A lid's hinge arm comes to rest on this pin when fully open. Each unit has two, so 600 are needed a year.

Distances count inward from the bracket's inner face.
- The bracket is 4 mm of stainless 304 with a 6.1 mm hole; the pin is welded to it from outside, where nothing should protrude.
- The arm, 3 thick, sweeps past between 2 and 5. Its rounded notch, R3.1, seats on the pin.
- A cheek plate, 2 thick, lies between 6 and 8. Its 6.1 mm wide slot fits over the pin, which keeps it from turning.
- The pivot pin, 16 mm away, has a collar 13 across.
- Worst load: 560 N from the arm, if someone pushes the open lid and one side takes it all.
- Warm, some solvent vapour.

With 560 N acting 3.5 mm from the bracket's face, the bending moment is 1,960 N mm. A 6 mm pin has a section modulus of 21.2 mm³, so it sees 92 MPa, against a yield of about 160 MPa for stainless 304 at 100 °C. That grade also welds to the bracket without trouble.

The pin is turned from bar. A collar 13 across and 1 thick seats on the bracket's inner face: it sets the depth and squares the pin while it is welded. It ends 1 mm short of the arm and 3 mm from its neighbour's collar.

Outside, the pin is flush with the bracket, and its 0.6 mm chamfer forms a groove for the weld. Inside, it reaches 9.5 mm. The same chamfer there starts 0.9 mm beyond the cheek, which therefore bears on the full diameter and slips on easily.

The part in CadQuery (millimetres):

```python
"""Stop pin."""

import cadquery as cq

BRACKET_T = 4
PIN_D = 6
STOP_L = 9.5
COLLAR_D = 13
COLLAR_T = 1
BREAK = 0.3
length = STOP_L

pin = (
    cq.Workplane("XY", origin=(0, 0, -BRACKET_T))
    .circle(PIN_D / 2)
    .extrude(BRACKET_T + length)
    .edges("%CIRCLE")
    .chamfer(2 * BREAK)
)
collar = cq.Workplane("XY").circle(COLLAR_D / 2).extrude(COLLAR_T)

result = pin.union(collar)
```
